In a robot's arm, this part joins a turning flange to the servo of the next joint. Datum: the flange's face is z = 0, its axis is z, and the servo's axis lies along x.
- Flange: 38 mm across, eight M3 threads on a 31 mm circle, of which the four at 45 degrees to x are for this part. Cables pass its middle in a bush for a 16 mm hole.
- Servo case: 48 mm long in x, 30 wide in y. Both end faces have M3 threads at y = ±11, z = 20 and 42. Its output axis is at z = 66.
- The next link's legs turn 4 mm off those faces; toward this part they reach 18 mm from the output axis.
- Loads at the flange: 9 N m about x, 14.7 N m about z.
- What our shop makes cheaply at this size scatters by ±0.4 mm, and the case must not be squeezed. The gap may be packed on one side.
- 400 a year.

The servo has threads in both end faces, so a U that grips both holds it better than a plate on one. I bend it from 3 mm aluminium sheet, 5052-H32, sheared into 32 mm strips, and drill it in a simple jig, so it needs no press tool. The usual flat bar in T6 temper could crack at the 4 mm inside radius.

Inside it measures 48.5 mm. With ±0.4 mm of scatter the case always goes in, and 0.1 to 0.9 mm is left for a shim on one side. The other leg is the datum.

The legs end at z = 47, 5 mm past the outer screws. That is 19 mm short of the output axis, so legs and screw heads stay out of the next link's 18 mm.

About x, each leg passes 4.5 N m into the base as twist: 3 × 4,500 / (32 × 3²) = 47 MPa, against roughly 110 MPa at yield in shear. About z, the legs push sideways with 14.7 / 0.0515 = 285 N each, across their full width, and the case ties them into a box. Holes are 3.4 mm for the M3 screws and 16 mm for the bush.

CAD program (build123d, mm):

```python
"""Arm bracket."""

import math
from typing import NamedTuple
from build123d import *

X = Vector(1, 0, 0)
FAR = 2000
CLEARANCE = {2: 2.4, 2.5: 2.9, 3: 3.4, 4: 4.5, 5: 5.5, 6: 6.6, 8: 9}  # ISO 273 medium


def cut(*tools):
    add(list(tools), mode=Mode.SUBTRACT)


def span(size):
    return sorted(size) if isinstance(size, (tuple, list)) else (-size / 2, size / 2)


def rod(d, start, way, length):
    return Solid.make_cylinder(d / 2, length, Plane(Vector(start), z_dir=way))


def prism(sketch, plane, size):
    """A flat sketch set on a plane and extruded between two offsets."""
    low, high = span(size)
    return Compound([Solid.extrude(plane.offset(low) * face, plane.z_dir * (high - low)) for face in sketch.faces()])


def corners(x, y):
    return [(i * x, j * y) for i in (1, -1) for j in (1, -1)]


def drilled(d, spots, plane=Plane.XY, size=FAR):
    """Holes at spots on a plane, between two offsets from it."""
    low, high = span(size)
    cut(*[rod(d, plane.from_local_coords((u, v, low)), plane.z_dir, high - low) for u, v in spots])


class Fold(NamedTuple):
    """Bent sheet: corners of its middle line in XZ, thickness, inside radius. The bends run along Y."""
    path: tuple
    t: float
    radius: float


def channel(inside, first, second, t, radius, shim=0):
    """A U that stands on z = 0, with legs to these heights. The leg at +x is its datum; the other stands off by a shim."""
    x = (inside + t) / 2
    return Fold(((-x - shim, first), (-x - shim, t / 2), (x, t / 2), (x, second)), t, radius)


def folded(fold, width):
    with BuildSketch(mode=Mode.PRIVATE) as sketch:
        with BuildLine():
            FilletPolyline(*fold.path, radius=fold.radius + fold.t / 2)
        trace(line_width=fold.t)
    add(prism(sketch.sketch, Plane.XZ, width))


class Servo(NamedTuple):
    """The output turns about Z; the case hangs below z = 0 with its long end at -x."""
    nose: float
    tail: float
    width: float
    depth: float
    screw: float
    rows: tuple  # of tapped holes in both faces, from the axis
    pitch: float  # across a row
    side_pitch: float  # of the two tapped holes in each side
    horn: float
    horn_holes: tuple

    @property
    def face_holes(self):
        return [(-x, side * self.pitch / 2) for x in self.rows for side in (1, -1)]

    @property
    def side_row(self):
        return sum(self.rows) / 2


HORN_PCD = 14
HORN_HOLES = tuple(corners(HORN_PCD / math.sqrt(8), HORN_PCD / math.sqrt(8)))
LARGE = Servo(15, 51, 30, 48, 3, (24, 46), 22, 16, 20, HORN_HOLES)
BRACKET_T, BRACKET_R = 3, 4
FLANGE_PCD = 31
FLANGE_STEP = 45
FLANGE_THREADS = [tuple((X * FLANGE_PCD / 2).rotate(Axis.Z, angle))[:2] for angle in range(0, 360, FLANGE_STEP)]
FLANGE_HOLES = FLANGE_THREADS[1::2]
BRACKET_HOLE = 16
ARM_REACH = 66
BRACKET_W = 32
SHIM_T = 0.5
ARM_BRACKET = channel(LARGE.depth, *[ARM_REACH - LARGE.rows[0] + 5] * 2, BRACKET_T, BRACKET_R, SHIM_T)
fold = ARM_BRACKET
servo = LARGE
reach = ARM_REACH

with BuildPart() as bracket:
    folded(fold, BRACKET_W)
    drilled(BRACKET_HOLE, [(0, 0)])
    drilled(CLEARANCE[3], FLANGE_HOLES)
    drilled(CLEARANCE[3], [(y, reach + x) for x, y in servo.face_holes], Plane.YZ)

result = bracket.part
```
